A toy robot steers with a swivelling carrier that holds its 2 mm drive axle and a pair of bevel gears, and turns endlessly about a 2 mm upright shaft. From the point where the two shafts cross, 9 mm above the floor, the bevel gears' backs lie at 7.6 mm, the wheels' inner bosses at ±9.7 mm along the axle, and the surrounding well has a radius of 18 mm; above, an acetal tube runs from 12.4 to 24 mm, its bore tapering from 6.48 to 6.24 mm, and bears on a washer 1 mm thick. A 4 mm ball, sprung down with about 0.4 N at 7.2 mm radius, must hold the carrier in one straight-ahead position and ride with its centre 15.4 mm up elsewhere; the axle goes in from below, the load is 2 N, or 46 N when someone leans on the robot, and 100,000 are made a year.

The carrier turns in an acetal tube, so it is moulded in PA6, which is tough and runs well against acetal. Its 6 mm collar follows the tube's taper with 0.26 mm of play. A disc of 17 mm radius takes the washer and leaves 1 mm to the well.

On the disc stands a ring, 1.6 mm wide and 2 mm high, on which the ball rides. Its single V-notch has 45° flanks; the ball drops 0.9 mm into it and can climb out again.

Below hangs a box round the bevel gears, with 0.1 mm of play at their backs. The axle's seats are slots open downward, so floor load presses the axle into their closed ends. With 23 N on each 1.6 mm wall, the pressure is 23/(2 × 1.6) = 7 MPa. Two slots through the disc take the hooks of a cover that closes the seats.

CAD program (CadQuery, mm):

```python
"""Turret: the carrier of the drive axle. Here z = 0 is the floor, so the two shafts cross at z = 9."""

import math
import cadquery as cq

THIN = 1.2
DRAFT = 0.6
RUN_BORE = 2.2
TURRET_R = 17.0
TURRET_Z = 20.4
TURRET_Y = 9.45
TURRET_FOOT = 4.0
WHEEL_D = 18.0
AXLE_Z = WHEEL_D / 2
COLLAR_D = 6.0
COLLAR_Z = 32.0
TRACK_R, TRACK_W, TRACK_H, BALL_D, BALL_DROP = 7.2, 1.6, 2.0, 4.0, 0.9  # straight-ahead detent
BALL_Z = TURRET_Z + TRACK_H + BALL_D / 2 - BALL_DROP
HOOK_X = 11.0
HOOK_W = 5.0
BEVEL_FLOAT = 0.1
GEAR_HUB_D = 5.0
BEVEL_BACK = 7.6


def lean(height, draft=DRAFT):
    return abs(height) * math.tan(math.radians(draft))


def turned(points):
    """Revolves a profile of (radius, z) points about z."""
    return cq.Workplane("XZ").polyline(points).close().revolve(360, (0, 0, 0), (0, 1, 0))


def post(root, tip, d):
    """Round boss along z, d across at the tip and growing toward the root."""
    return turned([(0, root), (d / 2 + lean(tip - root), root), (d / 2, tip), (0, tip)])


def bore(z0, z1, d, lead=0.3):
    """A through bore with a lead-in at each end."""
    r = d / 2
    return turned([(0, z0), (r + lead, z0), (r, z0 + lead), (r, z1 - lead), (r + lead, z1), (0, z1)])


def turret_box(root, tip, wall=0.0):
    """A round block with two flats, narrowing along z from the root to the tip."""
    y_root = TURRET_Y - wall
    y_tip = y_root - lean(tip - root)
    flats = (
        cq.Workplane("YZ")
        .polyline([(-y_root, root), (y_root, root), (y_tip, tip), (-y_tip, tip)])
        .close()
        .extrude(TURRET_R + 1, both=True)
    )
    return post(root, tip, 2 * (TURRET_R - 0.4 - wall - lean(tip - root))).intersect(flats)


under, boss = TURRET_Z - 1.4, AXLE_Z + BEVEL_BACK + BEVEL_FLOAT
wall = TURRET_Y - BEVEL_BACK - BEVEL_FLOAT - lean(AXLE_Z + GEAR_HUB_D / 2 - TURRET_FOOT)
turret = cq.Workplane("XY", origin=(0, 0, under)).circle(TURRET_R).extrude(TURRET_Z - under)

# Collar, and the ball's track with its one notch, in which the wheels point straight ahead
track = (
    cq.Workplane("XY", origin=(0, 0, TURRET_Z))
    .circle(TRACK_R + TRACK_W / 2)
    .circle(TRACK_R - TRACK_W / 2)
    .extrude(TRACK_H)
)
point = BALL_Z - BALL_D / math.sqrt(2)
notch = (
    cq.Workplane("YZ", origin=(-TRACK_R, 0, 0))
    .polyline([(0, point), (3, point + 3), (-3, point + 3)])
    .close()
    .extrude(TRACK_W, both=True)
)
collar = turned(
    [
        (0, TURRET_Z),
        (COLLAR_D / 2 + lean(COLLAR_Z - TURRET_Z), TURRET_Z),
        (COLLAR_D / 2 + lean(0.5), COLLAR_Z - 0.5),
        (COLLAR_D / 2 - 0.5, COLLAR_Z),
        (0, COLLAR_Z),
    ]
)
turret = turret.union(track.cut(notch)).union(collar)

# Box round the bevel gears, whose backs run on its wall and its boss, with the axle's seats
turret = (
    turret.union(turret_box(under, TURRET_FOOT))
    .cut(turret_box(TURRET_FOOT, under, wall))
    .union(post(under, boss, GEAR_HUB_D))
)
seats = (
    cq.Workplane("XZ", origin=(0, 0, AXLE_Z - 0.05))
    .moveTo(-1.2, TURRET_FOOT - AXLE_Z)
    .lineTo(1.2, TURRET_FOOT - AXLE_Z)
    .lineTo(RUN_BORE / 2, 0)
    .threePointArc((0, RUN_BORE / 2), (-RUN_BORE / 2, 0))
    .close()
    .extrude(TURRET_Y + 1, both=True)
)
hook_slots = (
    cq.Workplane("XY", origin=(0, 0, under))
    .pushPoints([(s * (HOOK_X - 0.25), 0) for s in (-1, 1)])
    .rect(THIN + 1.2, HOOK_W + 0.4)
    .extrude(TURRET_Z - under)
)
turret = turret.cut(seats).cut(bore(boss, COLLAR_Z, RUN_BORE)).cut(hook_slots)

result = turret
```
